- Carries a motor shaft's front bearing between the motor and a strain wave reducer, and closes the reducer's grease space.
- Datum: the housing's shoulder, z = 0, plus towards the motor.
- Housing: bore 50.04 H6 above the shoulder, 70.08 below it. Two M2 threads in the shoulder on Ø64, at 90° and 270°.
- Bearing 17 × 26 × 5, from z = −6 to −1. A spring pushes it towards the reducer with 50 N. Its axis must lie within 0.012 mm of the housing bore's.
- Reducer: flat brim at z = −4, with a 35 mm hollow in its middle. Eight M3 screws on Ø64, the first at 22.5°, pass through into the housing.
- O-ring 52 × 1.5 against the brim.
- Motor winding: Ø46.8, reaching down to z = 1. The stator's core starts at z = 4.
- Quantity: 150 a year.

The bearing's place on the axis matters most, so its seat and the locating pilot are turned in one chucking. The pilot is a ring of Ø50.06, a push fit in the housing. It is 3 mm high, which stops 1 mm short of the stator, and its 48 mm bore clears the winding by 0.6 mm.

The bearing reaches below the 4 mm plate, so a Ø32 boss drops 4 mm into the reducer's hollow with 1.5 mm to spare all round. A lip of Ø23 at its foot takes the spring's 50 N.

The O-ring's groove is 1.2 mm deep and leaves 2.8 mm of plate. Two M2 heads sink into wells and hold the plate until the reducer's screws clamp it. The rim is Ø69.6, clear of the housing, so that only the pilot locates. Aluminium 6061 is turned, drilled and left bare: a 10 µm anodic layer would tighten the pilot's and the bearing's fits by about 0.01 mm each.

The model, in build123d:

```python
"""Small adapter plate. The housing's shoulder, the brief's z = 0, lies at z = -8 here; plus is towards the motor in both."""

import math
from dataclasses import dataclass
from build123d import *

SHOULDER_OFFSET = 135.85
WRIST_OFFSET = 94.65
BEARING_PRESS = 0.005  # on the radius of the bore for the small bearing's outer ring, about M6
REGISTER_PRESS = 0.01  # on the radius of the pilots that set the motor shaft's axis
BOND = 0.02  # on the radius of a bonded seat
LEAD = 0.5  # lead-in chamfer
CLEAR = {2: 2.4, 3: 3.4, 4: 4.5}


@dataclass(frozen=True)
class Joint:
    """One size of joint module. Z is its axis and points to the lid, X points to the side port; the origin is where the two cross."""
    name: str
    # housing, lid and coupling
    r: float
    front: float
    rim: float
    top: float
    lid_wall: float
    lid_edge: float
    out: float
    port: float
    spigot_r: float
    spigot: float
    port_r: float
    skirt_r: float
    band_end: float
    screws: int
    m: int
    # the coupling's cone point screws: thread, and distance from the shoulder
    cone_m: int
    cone_at: float
    # strain wave reducer
    gear_r: float
    gear_face: float
    spline_r: float
    spline_t: float
    race_r: float
    race_t: float
    brim_t: float
    flex_r: float
    gear_back: float
    gear_circle: float
    out_circle: float
    out_screws: int
    gear_screw: int
    out_screw: int
    # its seals: O-rings by bore and cord, the lip seal by bore, outside and width
    seal: tuple
    flange_seal: tuple
    shaft_seal: tuple
    # motor
    seat: float
    stator_r: float
    stack: tuple
    coil: float
    rotor_r: float
    throat_r: float
    floor: float
    cover_pilot: float
    room_r: float
    channel: tuple
    # shaft
    bore_r: float
    nose_r: float
    nose_end: float
    hub_r: float
    core_r: float
    bearing: tuple
    front_bearing: float
    rear_bearing: float
    tube_bearing: tuple
    # brake, encoders and board
    flat: float
    circlip: tuple
    disc_t: float
    disc_r: float
    ring_r: float
    star_r: float
    tooth: tuple
    tooth_round: float
    clutch_spring: tuple
    pin_at: float
    pin_d: float
    solenoid: tuple
    bell_r: float
    encoder_r: float
    post_r: float
    post: float
    board_r: float

    @property
    def wire_r(self):
        return self.tube_bearing[0] / 2


LARGE = Joint(
    name="Large", r=58, front=-57.7, rim=38, top=64, lid_wall=2.5, lid_edge=7, out=71, port=SHOULDER_OFFSET - 71,
    spigot_r=50, spigot=10, port_r=43, skirt_r=56.5, band_end=-69.8, screws=12, m=4, cone_m=5, cone_at=5,
    gear_r=55, gear_face=-54, spline_r=42.5, spline_t=10, race_r=46.5, race_t=18.7, brim_t=3.3, flex_r=31.5, gear_back=-22,
    gear_circle=51, out_circle=38.5, out_screws=16, gear_screw=35, out_screw=25, seal=(87, 1.5), flange_seal=(66, 1.5), shaft_seal=(21, 29, 4),
    seat=-16, stator_r=42.5, stack=(-10, 8), coil=5, rotor_r=27, throat_r=41, floor=18, cover_pilot=3.5, room_r=54.5, channel=(24, -6, 30),
    bore_r=9, nose_r=11, nose_end=-38, hub_r=14, core_r=16, bearing=(25, 37, 7), front_bearing=-24.5, rear_bearing=24, tube_bearing=(15, 21, 4),
    flat=13, circlip=(26.6, 32, 1.4), disc_t=2, disc_r=20, ring_r=17.4, star_r=31, tooth=(5.6, 1.2), tooth_round=6, clutch_spring=(32.5, 39), pin_at=30.5, pin_d=5, solenoid=(16, 22, 10),
    bell_r=38, encoder_r=18, post_r=47, post=25, board_r=52)
SMALL = Joint(
    name="Small", r=37.5, front=-37.4, rim=25, top=55, lid_wall=2, lid_edge=5, out=49.5, port=WRIST_OFFSET - 49.5,
    spigot_r=32, spigot=8, port_r=25.5, skirt_r=36.5, band_end=-47.1, screws=8, m=3, cone_m=4, cone_at=4.5,
    gear_r=35, gear_face=-35.5, spline_r=25, spline_t=6.5, race_r=28, race_t=14.1, brim_t=2.4, flex_r=18, gear_back=-12,
    gear_circle=32, out_circle=22, out_screws=8, gear_screw=30, out_screw=20, seal=(52, 1.5), flange_seal=(37, 1), shaft_seal=(14, 20, 3),
    seat=-8, stator_r=25, stack=(-4, 6), coil=3, rotor_r=18, throat_r=24, floor=12, cover_pilot=2.5, room_r=34.5, channel=(16, -4, 18),
    bore_r=5.75, nose_r=7.5, nose_end=-24, hub_r=9.5, core_r=12, bearing=(17, 26, 5), front_bearing=-14, rear_bearing=18, tube_bearing=(9, 14, 4.5),
    flat=8.7, circlip=(18, 22.4, 1.1), disc_t=1.5, disc_r=15, ring_r=12, star_r=21, tooth=(3, 1.5), tooth_round=4, clutch_spring=(24.5, 29.5), pin_at=19.4, pin_d=3, solenoid=(12, 20, 6),
    bell_r=22.7, encoder_r=12.5, post_r=28.5, post=23, board_r=32.5)
SEAL_GROOVE = {1: (1.5, 0.8), 1.5: (2.2, 1.2)}  # width and depth for each cord
ADAPTER_SCREWS = (90, 270)
ADAPTER_FLOOR = 1.7
ADAPTER_WELL = 4.3
ADAPTER_PILOT, ADAPTER_PLAY = 3, 0.2
DOWN = (Align.CENTER, Align.CENTER, Align.MAX)


def polar(r, angle, z=0.0):
    return r * math.cos(math.radians(angle)), r * math.sin(math.radians(angle)), z


def outline(*corners):
    """Corners (r, z) of a turned section; a third number chamfers that corner."""
    points = []
    for k, corner in enumerate(corners):
        here = Vector(*corner[:2])
        if len(corner) == 2:
            points.append(corner)
            continue
        for other in (corners[k - 1], corners[(k + 1) % len(corners)]):
            cut = here + (Vector(*other[:2]) - here).normalized() * corner[2]
            points.append((cut.X, cut.Y))
    return points


def section(points, rounds=(), plane=Plane.XZ):
    """The sketch of a turned section; rounds: (corner, radius)."""
    with BuildSketch(plane) as sketch:
        with BuildLine():
            Polyline(*points, close=True)
        make_face()
        for corner, radius in rounds:
            fillet(sketch.vertices().sort_by_distance(corner)[0], radius)
    return sketch.sketch


def ring(r0, r1, z0, z1):
    return section([(r0, z0), (r1, z0), (r1, z1), (r0, z1)])


def drill(d, depth):
    Cylinder(d / 2, depth, align=DOWN, mode=Mode.SUBTRACT)


def circle_of(r, z, count, flip=False):
    """Places on a bolt circle, half a step off X; flip: they face down."""
    return [Pos(*polar(r, (k + 0.5) * 360 / count, z)) * Rot(180 * flip, 0, 0) for k in range(count)]


def adapter_screws(j, z):
    return [Pos(*polar(j.gear_circle, a, z)) * Rot(180, 0, 0) for a in ADAPTER_SCREWS]


def seal_r(seal):
    return sum(seal) / 2


def seal_groove(seal, z, way):
    """An O-ring's groove in the face at z; way: the side on which the metal lies."""
    width, depth = SEAL_GROOVE[seal[1]]
    return ring(seal_r(seal) - width / 2, seal_r(seal) + width / 2, z, z + way * depth)


def adapter_pilot(j):
    return j.stator_r + BOND + REGISTER_PRESS


def adapter_seat(j):
    return j.bearing[1] / 2 - (REGISTER_PRESS if j is LARGE else BEARING_PRESS)


def adapter_outline(j):
    seat, lip, boss, low = adapter_seat(j), j.bearing[1] / 2 - 1.5, j.flex_r - 2 if j is SMALL else j.bearing[1] / 2 + 4, j.front_bearing - 2
    rim, pilot, top = j.gear_r - ADAPTER_PLAY, adapter_pilot(j), j.seat + ADAPTER_PILOT
    return outline((lip, low), (boss, low, LEAD), (boss, j.gear_back), (rim, j.gear_back), (rim, j.seat, LEAD), (pilot, j.seat), (pilot, top, 0.3),
                   (j.throat_r, top), (j.throat_r, j.seat), (seat, j.seat, LEAD), (seat, j.front_bearing), (lip, j.front_bearing))


j = SMALL

with BuildPart() as part:
    revolve(section(adapter_outline(j)), Axis.Z)
    revolve(seal_groove(j.seal, j.gear_back, 1), Axis.Z, mode=Mode.SUBTRACT)
    with Locations(*circle_of(j.gear_circle, j.seat, j.screws)):
        drill(CLEAR[j.m], j.seat - j.gear_back)
    with Locations(*adapter_screws(j, j.gear_back)):
        drill(CLEAR[2], j.seat - j.gear_back)
        drill(ADAPTER_WELL, j.seat - j.gear_back - ADAPTER_FLOOR)

result = part.part
```
